A gear motor turns the sealing rotor of a small liquid valve through this shaft, at 10 rpm and up to 0.8 N·m.

Positions in mm from the motor end:
- Coupling hub, bore 6, to 6.8; set screw at 3.3, 0°.
- Sensor collar, bore 6, 12.8 to 21.6; set screw at 16.3, and 62.5° round so that it is clocked to the rotor.
- Ball bearing, bore 6, inner ring 8.2 outside, 21.6 to 26.6.
- Disc springs, bore 10.2, 27.8 to 30.8, to be kept central.
- Thrust bearing, bore 10, 30.8 to 39.8; pushes the shaft away from the motor with 220 N.
- Ball bearing, bore 15, inner ring 17.9 outside, 40.3 to 45.3.
- Lip seal for a 20 mm shaft, 45.8 to 48.8.
- Crowned plate, 17.8 x 2, bearing at 46.8, then the rotor, 17.9 x 4. Both need centring. Three 2 mm pins at 5 mm radius (60°, 180°, 285°) drive the rotor and stand out 4.2.
- A fixed ring, 19.8 inside, begins at 52.

600 a year.

One piece from motor end to rotor keeps the seal, bearings and rotor on one axis. I turn it from 303 bar with stock on the seats, then grind them.

The diameters rise towards the rotor: 6, 8, 10, 15, 17.5 and 20 mm, so the bearings, springs, collar and hub slide on from the motor end. The step from 10 to 15 takes the thrust bearing's 220 N. The 17.5 shoulder stays inside the front bearing's 17.9 inner ring. Behind the rear bearing an 8 mm shoulder, from 26.6 to 27.1, stays inside the 8.2 inner ring. Without it the 10 mm step would meet the bearing with a face 9.4 across, 0.6 a side past that ring, and could rub the bearing's shield. The step is at full size from 27.4, so it still centres the springs. Both ball bearing seats are 0.005 oversize for a tight fit.

The 20 mm end is a cup, 18 inside and 3.3 deep. Its rim centres plate and rotor inside, carries the lip seal outside, and ends at 50.1, clear of the fixed ring. The pin holes are reamed 3.8 deep.

Two flats, 0.5 deep, take the set screws; the second is 62.5° round and clocks the collar. At 0.8 N·m the 5.5 mm left across a flat sees about 25 MPa in torsion.

The model, in FreeCAD:

```python
"""Valve shaft. Shaft and carrier in one; the rim of its cup centres the rotor and carries the lip seal, and its second flat clocks the disc collar to the rotor's pins."""

import math
import FreeCAD as App
import Part
from FreeCAD import Vector

SLIP = 0.03  # play of a pilot or a sliding seat, off the shaft
TIGHT = 0.005  # interference of a bearing seat, k5
LEAD_IN = 0.3
POINT = 140
PIN_D = 2
PIN_DRILL_D = 1.9
POST_L = 41
HOUSING_X = POST_L
HOUSING_L = 21
STEP_L = 7
REAR_BEARING, FRONT_BEARING = (6, 8.2, 13, 5), (15, 17.9, 24, 5)  # 686 and 6802: bore, inner ring, outside, width
SPRING_FLOOR, RECESS_L = 5.5, 3.5  # depths in the valve's housing: the springs' floor from its motor end, and the recess in its other end
HEAD_X = HOUSING_X + HOUSING_L + STEP_L - RECESS_L
PORTS = 8
PORT_FIRST = 22.5
PORT_STEP = 360 / PORTS
HEAD_BORE_L = 22
LINER_L = 11.5
STATOR_T = 3.5
ROTOR_T = 4
ROCKER_T = 2
DRIVE_PIN_R = 5
DRIVE_PIN_ANGLES = (60, 180, 285)
DRIVE_PIN_IN = 3.8
LINER_X = HEAD_X + HEAD_BORE_L - LINER_L
STATOR_X = LINER_X - STATOR_T
ROTOR_X = STATOR_X - ROTOR_T
ROCKER_X = ROTOR_X - ROCKER_T
ROTOR_ANGLE = PORT_FIRST + PORT_STEP  # how far the shaft stands turned in the valve; its own angles count from there
SHIM = (17, 24, 1)  # DIN 988
SPRINGS = 4
SPRING_FITTED = 0.75
THRUST_BORE = 10
THRUST_H = 9
SPRING_X = HOUSING_X + SPRING_FLOOR + SHIM[2]
THRUST_X = SPRING_X + SPRINGS * SPRING_FITTED
REAR_BEARING_X, FRONT_BEARING_X = HOUSING_X + 0.3, THRUST_X + THRUST_H + 0.5
SHAFT_X, SHAFT_D, FLAT_DEPTH, FLAT_L = 19.7, 6, 0.5, 7
COLLAR_FLAT_L = 4
SHOULDER_D, SHOULDER_L, SHOULDER_EDGE, CARRIER_D, CUP_D, CUP_L = 17.5, 0.5, 0.1, 20, 18, 3.3
REAR_SHOULDER_D = 8  # inside the rear bearing's inner ring, and keeps the 10 mm step off its shield
DISC_X = 32
DISC_T = 0.5
COLLAR_L = 7
COLLAR_SCREW_ANGLE = 40
DISC_ANGLE = 90
COLLAR_X = DISC_X + DISC_T
COLLAR_SCREW_X = COLLAR_X + COLLAR_L / 2


def polar(radius, angle):
    return radius * math.cos(math.radians(angle)), radius * math.sin(math.radians(angle))


def section(*points):
    """Half of a round piece, as (diameter, z), ready to revolve."""
    corners = [Vector(d / 2, 0, z) for d, z in dict.fromkeys(points)]  # each corner once
    return Part.Face(Part.makePolygon(corners + corners[:1]))


def turned(*points):
    return section(*points).revolve(Vector(0, 0, 0), Vector(0, 0, 1), 360)


def point_length(d, angle=POINT):
    return d / 2 / math.tan(math.radians(angle / 2))


def reamed(depth):
    drill_depth = depth + 0.8
    return turned((0, 0), (PIN_D, 0), (PIN_D, -depth), (PIN_DRILL_D, -depth),
                  (PIN_DRILL_D, -drill_depth), (0, -drill_depth - point_length(PIN_DRILL_D)))


DRIVE_PIN_AT = [polar(DRIVE_PIN_R, a) for a in DRIVE_PIN_ANGLES]
CUP_FLOOR = ROCKER_X - SHAFT_X
SHAFT_L = CUP_FLOOR + CUP_L
SHAFT_STEPS = [  # diameter, and where it ends
    (SHAFT_D - SLIP, REAR_BEARING_X - SHAFT_X), (REAR_BEARING[0] + TIGHT, REAR_BEARING_X + REAR_BEARING[3] - SHAFT_X),
    (REAR_SHOULDER_D, REAR_BEARING_X + REAR_BEARING[3] + SHOULDER_L - SHAFT_X),
    (THRUST_BORE - SLIP, THRUST_X + THRUST_H - SHAFT_X), (FRONT_BEARING[0] + TIGHT, FRONT_BEARING_X + FRONT_BEARING[3] - SHAFT_X),
    (SHOULDER_D, FRONT_BEARING_X + FRONT_BEARING[3] + SHOULDER_L - SHAFT_X), (CARRIER_D, SHAFT_L - LEAD_IN)]
SHAFT_EDGES = [SHOULDER_EDGE if d in (REAR_SHOULDER_D, SHOULDER_D) else LEAD_IN for d, _ in SHAFT_STEPS]
SHAFT_OUTSIDE = [point for (d, end), (before, start), edge in zip(SHAFT_STEPS, [(0, 0), *SHAFT_STEPS], SHAFT_EDGES)
                 for point in ((max(d - 2 * edge, before), start), (d, start + edge), (d, end))] + [(CARRIER_D - 2 * LEAD_IN, SHAFT_L)]
SHAFT_CUP = [(CUP_D + LEAD_IN, SHAFT_L), (CUP_D, SHAFT_L - LEAD_IN / 2), (CUP_D, CUP_FLOOR)]
FLAT_R = SHAFT_D / 2 - FLAT_DEPTH
COLLAR_FLAT_Z, COLLAR_FLAT_ANGLE = COLLAR_SCREW_X - SHAFT_X, DISC_ANGLE + COLLAR_SCREW_ANGLE - ROTOR_ANGLE

shaft = turned((0, 0), *SHAFT_OUTSIDE, *SHAFT_CUP, (0, CUP_FLOOR))

flat = Part.makeBox(SHAFT_D, SHAFT_D, FLAT_L, Vector(FLAT_R, -SHAFT_D / 2, 0))
shaft = shaft.cut(flat)

collar_flat = Part.makeBox(SHAFT_D, SHAFT_D, COLLAR_FLAT_L,
                           Vector(FLAT_R, -SHAFT_D / 2, COLLAR_FLAT_Z - COLLAR_FLAT_L / 2))
collar_flat.rotate(Vector(0, 0, 0), Vector(0, 0, 1), COLLAR_FLAT_ANGLE)
shaft = shaft.cut(collar_flat)

for x, y in DRIVE_PIN_AT:
    shaft = shaft.cut(reamed(DRIVE_PIN_IN).translated(Vector(x, y, CUP_FLOOR)))

result = shaft.removeSplitter()
Part.show(result)
```
